Two upright guide rods in a lift column need their top ends tied together. The same piece stops the carriage at the top of its travel. Datum: centre of the front rod; x right, y back.
- Rods: 16 mm, at (0, 0) and (0, 64), each with an M8 screw from above.
- An M5 bolt that trips the upper limit switch is fixed at (-29.5, 72). It screws in from below, head down, and a nut under the piece locks its height.
- The carriage can push up with 300 N between the rods.
- Parts that travel past: a barrel left of x = -44, a stud in front of y = -14, screw tips right of x = 20, a wall behind y = 86.
- At the lowest position a box comes down to 9.5 mm above the rod ends, and the M8 heads take 4.4 mm of that. At (-28, 79) the tip of an earth screw under the box comes down to 6.8 mm.
- Dry, indoors; 300 a year.

This is a flat link with three holes, so it is laser cut from DC01 sheet and zinc plated, with no bends. The hole for the switch bolt is cut at 4.2 mm and tapped M5 before plating, as only its thread keeps the bolt from dropping out; the program draws it at the thread's full 5 mm.

Thickness is bounded from both sides. The screw heads leave about 5 mm below the box. At 4 mm, 300 N in the middle of the 64 mm span gives 4800 N mm on a strip 26 mm wide, or 69 MPa, which mild steel carries.

The strip runs from x = -14 to 12 and starts at y = -10, clear of the stud and the screw tips. An arm at the rear left reaches x = -37 to hold the switch bolt and still passes the barrel by 7 mm. Its slanted inner edge widens the arm where it joins the strip. The rod holes are 9 mm, so the M8 screws go in even if the rods stand slightly off pitch. The corners are rounded.

The part in build123d (millimetres):

```python
"""Tie plate. The centre of the front rod is at (102, 66) here, and the underside at z = 0."""

from math import hypot, radians, sin, tan
from build123d import *

GUIDE_X = 102
ROD_YS = (66, 130)
STRIKER_X = 72.5
LIMIT_Y = 138
TIE_T, TIE_PLAN = 4, [(88, 56, 6), (114, 56, 6), (114, 144, 6), (65, 144, 4), (65, 131, 4), (88, 112, 6)]  # upper stop of the lift


def arcs(points):
    """The profile with each rounded corner worked out as an arc."""
    out = []
    for i, p in enumerate(points):
        if len(p) != 3:
            out.append(p)
            continue
        corner = Vector(p[:2])
        a, b = [(Vector(q[:2]) - corner).normalized() for q in (points[i - 1], points[(i + 1) % len(points)])]
        half = radians(a.get_angle(b)) / 2
        start, end = corner + a * p[2] / tan(half), corner + b * p[2] / tan(half)
        mid = corner + (a + b).normalized() * p[2] * (1 / sin(half) - 1)
        out += [(start.X, start.Y), (end.X, end.Y, mid.X, mid.Y)]
    return out


def path(points, close=False):
    points = arcs(points)
    pairs = zip(points, points[1:] + [points[0][:2]] * close)
    return Wire([Edge.make_three_point_arc(a[:2], b[2:], b[:2]) if len(b) == 4 else Edge.make_line(a[:2], b) for a, b in pairs if hypot(a[0] - b[0], a[1] - b[1]) > 1e-6])


def outline(points):
    face = Face(path(points, close=True))
    return face if face.normal_at().Z > 0 else -face


with BuildPart() as plate:
    extrude(outline(TIE_PLAN), TIE_T)
    with Locations(*[(GUIDE_X, y) for y in ROD_YS]):
        Hole(4.5)
    with Locations((STRIKER_X, LIMIT_Y)):
        Hole(2.5)  # M5 thread, drawn at its major diameter

result = plate.part
```
